On a small carriage, two of the four wheels must be adjustable against their rail by at least 0.4 mm either way, and this piece sets them. It sits between a 5 mm aluminium plate, which has a 7.3 mm hole for it, and the inner ring of the wheel's bearing, whose near face lies 6 mm from the plate. That ring is 5 mm in the bore and 8.5 mm outside; the shield round it must not be touched. An M5 bolt clamps the stack with up to 3 kN, with a 10 mm washer and a nut on the plate's far side. The rail's face is 11 mm from the bolt. The user adjusts it with an ordinary spanner. 12,000 a year are needed.

Turning an off-centre bore is the simplest fine adjustment. The 5.1 mm bore lies 0.5 mm off the collar's axis, so the wheel moves 0.5 mm either way from the middle.

I start from 10 mm hexagon brass bar: the spanner flats come free, and C360 cuts quickly. The collar is 7.2 mm across and turns in the plate's hole. It is 4.5 mm long in a 5 mm plate, so the washer clamps the plate and not the collar. Its thinnest wall is 0.55 mm, which is acceptable because the clamping force bypasses it.

The hexagon is 5 mm high. A round land, 8 mm across and 1 mm high, makes up the 6 mm and touches only the inner ring. It is concentric with the bore, and 3 kN on its 30 mm² gives 100 MPa.

The collar is turned on the hexagon's axis, then land and bore in jaws set off by 0.5 mm. Nickel plating finishes it.

The model, in CadQuery:

```python
"""Eccentric spacer. About the collar's axis; the bolt passes THROW to one side."""

import math

import cadquery as cq

B625 = (5, 16, 5, 8.5, 8.54)
SHIM5 = (5.1, 8, 1)
PLATE_Y = -16.5
PLATE_T = 5
WHEEL_STACK = 2 * B625[2] + SHIM5[2]
SPACER_D, SPACER_LAND = 10, 8
SPACER_H = -PLATE_Y - PLATE_T - WHEEL_STACK / 2
COLLAR_D, COLLAR_H, COLLAR_BORE, COLLAR_LEAD, LAND_H, THROW = 7.2, 4.5, 5.1, 0.3, 1, 0.5

land = cq.Workplane("XY", origin=(THROW, 0, 0)).circle(SPACER_LAND / 2).extrude(SPACER_H)

result = (
    cq.Workplane("XY")
    .polygon(6, SPACER_D / math.cos(math.pi / 6))
    .extrude(SPACER_H - LAND_H)
    .union(cq.Workplane("XY").circle(COLLAR_D / 2).extrude(-COLLAR_H))
    .faces("<Z")
    .edges()
    .chamfer(COLLAR_LEAD)
    .union(land)
    .faces(">Z")
    .workplane(origin=(THROW, 0, 0))
    .hole(COLLAR_BORE)
)
```
